- Carries printed product data on one broad side of a miniature servo.
- It sits on a flat moulded nylon panel, 18.7 mm long and 8.1 mm high. The panel's upper and lower edges have 0.08 mm chamfers, which the label must stay clear of.
- A clear tape 0.05 mm thick is wrapped over part of it afterwards. Label and tape together may add no more than 0.1 mm to that side, because the servo slides into a close frame opening.
- The print needs an area of at least 11 x 7 mm.
- Handling, dust and damp outdoor air up to 45 °C.
- 30,000 a year, applied by hand.

Thickness is the tight limit here: 0.1 mm less 0.05 mm of tape leaves 0.05 mm, and the label's film, adhesive and ink must share it. Polyester film (PET) 0.025 mm thick with 0.02 mm of acrylic adhesive makes 0.045 mm, which leaves 0.005 mm for the ink. PET takes print and doesn't swell in damp air as paper would. Die cutting from printed film suits a flat outline in these numbers.

The label is 12.1 x 7.7 mm, which holds the 11 x 7 mm print area with a margin all round. On the 8.1 mm high panel it leaves 0.4 mm in total. Placed 0.15 mm below the upper edge, it stays clear of both chamfers, with 0.25 mm left at the bottom. The corners are rounded to 0.2 mm, since a sharp corner is where a thin film starts to lift when the servo is pushed into its frame.

The part in build123d (millimetres):

```python
"""Black label."""

from build123d import *

LABEL_T = 0.05
BLACK_LABEL = (12.1, 7.7)
LABEL_R = 0.2


def label(length, height):
    with BuildPart() as film:
        with BuildSketch():
            RectangleRounded(length, height, LABEL_R)
        extrude(amount=LABEL_T)
    return film.part


result = label(*BLACK_LABEL)
```
